A scissor lift stands on a crawler's hull between two rails. Design the left one; 200 a year.

Origin: hull top, under the lift's fixed pivot, in the plane of the rail's inner face; x forward. The pivot shaft, 8 mm with an M5 thread in its end, butts on that plane 16 mm up. At the same height a flanged plastic bush, 10.06 mm across, slides from x = 148.4 to 274.9. The rail must stop it at both ends.

Hull threads: M4, 7 mm deep, 7.5 mm outboard, at x = 15.5, 100.5, 185.5 and 270.5. Lift arms pass 1.2 mm inboard. The sliding pin's head starts 4.6 mm outboard. The hull top runs from x = −17 to 303.

Loads: 50 N down on the bush, and 400 N along the rail when the motor stalls against the upper stop. Wet, gritty.

Standard 6061 angle, 25 × 15 × 3 mm, already has the shape: an upright for the lift and a foot for the hull. It is sawn to 296 mm and milled.

The foot points outboard, away from the arms. Its four 4.5 mm holes take M4 screws. The 3 mm upright fits under the pin's head with 1.6 mm to spare.

The slot is 10.3 mm wide, 0.24 mm more than the bush, and 136.5 mm long, so its round ends are the stops. A stall puts 400 N on 10 × 3 mm, or 13 MPa, which the plastic bush can take. Below the slot 7.8 mm of upright carries the weight; above it 3.8 mm closes the slot.

A 5.5 mm hole lets an M5 screw clamp the pivot shaft's end. Three 24 × 8 mm windows lie between slot and pivot.

The model, in OpenSCAD:

```openscad
/*
Left rail.

Here x runs aft from the crawler's middle axle, and the lift's fixed pivot is at x = 143: the brief's x is 143 minus this one.
y = 0 is the rail's inner face, with outboard toward -y; z = 0 is the hull top.
*/

$fn = 96;

// ISO 273 clearance holes
CLEAR_4 = 4.5;
CLEAR_5 = 5.5;
TYRE_D = 216;
AXLE_Z = TYRE_D / 2;
HULL_TOP = 31;
ARM_L = 280;
ARM_LOW = 11;
ARM_HIGH = 58;
PIVOT_X = 143;
PIVOT_Z = AXLE_Z + 47;
BUSH_D = 10;
BUSH_OVER = 0.06;
SLOT_W = 10.3;
RAIL_Y = 46;
RAIL_T = 3;
SLIDER_LOW = PIVOT_X - ARM_L * cos(ARM_LOW);
SLIDER_HIGH = PIVOT_X - ARM_L * cos(ARM_HIGH);
RAIL_X0 = -143;
RAIL_X1 = 153;
RAIL_H = 25;
RAIL_FOOT = 15;
RAIL_SCREWS_X = [-127.5, -42.5, 42.5, 127.5];
RAIL_SCREW_Y = 53.5;
RAIL_WINDOWS_X = [33, 74, 115];
eps = 0.01;

// A slot along x, with its end arcs' centres a distance apart.
module slot(distance, width) {
    hull()
        for (x = [-distance / 2, distance / 2])
            translate([x, 0]) circle(d = width);
}

// The right rail; its upright stands on y = 0, its foot on z = 0.
module rail_body() {
    pins = PIVOT_Z - AXLE_Z - HULL_TOP;
    difference() {
        translate([RAIL_X0, 0, 0])
            rotate([90, 0, 90])
                linear_extrude(RAIL_X1 - RAIL_X0)
                    polygon([
                        [0, 0], [RAIL_FOOT, 0], [RAIL_FOOT, RAIL_T],
                        [RAIL_T, RAIL_T], [RAIL_T, RAIL_H], [0, RAIL_H]
                    ]);

        translate([0, RAIL_T + eps, 0])
            rotate([90, 0, 0])
                linear_extrude(RAIL_T + 2 * eps) {
                    translate([(SLIDER_LOW + SLIDER_HIGH) / 2, pins])
                        slot(SLIDER_HIGH - SLIDER_LOW - SLOT_W + BUSH_D + BUSH_OVER, SLOT_W);
                    for (x = RAIL_WINDOWS_X)
                        translate([x, 10]) slot(24 - 8, 8);
                    translate([PIVOT_X, pins]) circle(d = CLEAR_5);
                }

        for (x = RAIL_SCREWS_X)
            translate([x, RAIL_SCREW_Y - RAIL_Y, -eps])
                cylinder(d = CLEAR_4, h = RAIL_T + 2 * eps);
    }
}

mirror([0, 1, 0]) rail_body();
```
